- A relief valve sits on a vessel's rear wall, below the liquid's surface, but must draw vapour from the top. This part joins its port to an upright riser inside the vessel.
- Datum: the wall's outer face, depths counted inward. The wall is 25 mm of cast aluminium.
- Port: drilled 18.5 mm wide and 15 mm deep, with a 118 degree point. A 13.97 mm hole runs on into the vessel.
- The valve's thread fills the port's first 10 mm.
- Riser: stainless tube, 14 mm outside with a 1 mm wall, 130 mm tall. Its axis is 35.35 mm deep, and its lower end is cut at 45 degrees.
- The joint must hold the riser through handling, and keep liquid out of the port.
- Flow when the valve blows: 3.2 l/s of vapour.
- Number: 2,000 a year.

The foot continues the riser's own tube, 14 x 1 mm in stainless 304, so the two bores meet without a step. One end is cut at 45 degrees and welded to the riser as a mitred elbow. A bent tube would need a bend radius, and the riser's axis stands only 10.35 mm inside the wall.

The other end goes through the wall. At 14 mm in a 13.97 mm hole it is a light press fit. A press fit alone could work loose under a 130 mm riser, so the tube's end is then flared to 16 mm against the port's conical floor. The tool reaches it from outside, through the open port.

The flare's lip ends about 14.9 mm deep, almost 5 mm behind the valve's thread, and fits within the 18.5 mm drilling.

The 12 mm bore has 113 mm², so the full vapour flow passes at about 28 m/s.

The model, in OpenSCAD:

```openscad
/*
Riser foot. Welded to the riser; its end is flared onto the port's floor, through the port.

z = 0 is 16.35 mm deep in the wall, where the tube's outside meets the port's conical floor.
z runs inward, and the riser stands towards -x.
*/

$fn = 96;

RISER_D = 14;
RISER_WALL = 1;
RISER_OUT = 19;

bore = RISER_D - 2 * RISER_WALL;

// A body of revolution about z, from [diameter, z] corners.
module turned(profile) {
    rotate_extrude()
        polygon([for (p = profile) [p[0] / 2, p[1]]]);
}

// Everything above the 45 degree mitre that crosses the axis at z = end.
module above_mitre(end) {
    reach = 2 * RISER_D;
    rotate([90, 0, 0])
        linear_extrude(height = 2 * RISER_D, center = true)
            polygon([[-reach, end - reach], [reach, end + reach], [-reach, end + reach]]);
}

module foot() {
    difference() {
        // Tube and flare in one profile
        turned([
            [bore, RISER_OUT + RISER_D],
            [RISER_D, RISER_OUT + RISER_D],
            [RISER_D, 0],
            [RISER_D + 2, -0.6],
            [RISER_D + 1, -1.5],
            [bore, -0.6]
        ]);
        above_mitre(RISER_OUT);
    }
}

foot();
```
